Give the open ends of two lift posts a strong thread. The posts are 6061 rectangular tube, 20 x 30 mm with 4 mm walls, 539 mm long, and they guide a shopping robot's basket. At each end an M6 screw, in the middle of the section, clamps the post to a plate through an 8 mm hole, so that the post can be shifted before tightening. The screw reaches 12.4 mm into the lower end and 14.4 mm into the upper.

Basket and load, 260 N, hang 301 mm in front of the posts, which pushes each post end sideways with 73 N; friction under the clamped end must hold that. The end faces are machined flat after all welding. Four ends a robot, 200 a year.

Friction can only hold the post if the screw is drawn up hard, so the thread needs depth, and the end face must be flat across plug and tube.

The plug is 6061-T6, like the tube, so the two weld well. At 11.8 x 21.8 mm it slides into the 12 x 22 bore with 0.1 a side. It is 14 long, so the lower screw's full 12.4 mm are in thread; the upper one just comes through into the hollow post.

A 1.5 mm chamfer round the outer end takes the weld, which can then be milled flush without cutting it away. The corners have a radius of 2, so the chamfer runs round them unbroken. It is milled from plate. The M6 hole is drilled and tapped only after welding, when heat can no longer move it.

CAD program (CadQuery, mm):

```python
"""Post plug. Its chamfer takes the weld, which is milled flush with the post's end."""

import cadquery as cq

MAST = (20, 30)
MAST_WALL = 4
POST_PLUG = 14
POST_PLUG_PLAY = 0.2
POST_WELD = 1.5

width, depth = (size - 2 * MAST_WALL - POST_PLUG_PLAY for size in MAST)

plug = (
    cq.Workplane("XY")
    .box(width, depth, POST_PLUG, centered=(True, True, False))
    .edges("|Z")
    .fillet(POST_WELD + 0.5)
    .faces("<Z")
    .edges()
    .chamfer(POST_WELD)
    .faces(">Z")
    .workplane(origin=(0, 0, POST_PLUG))
    .hole(6)
)

result = plug
```
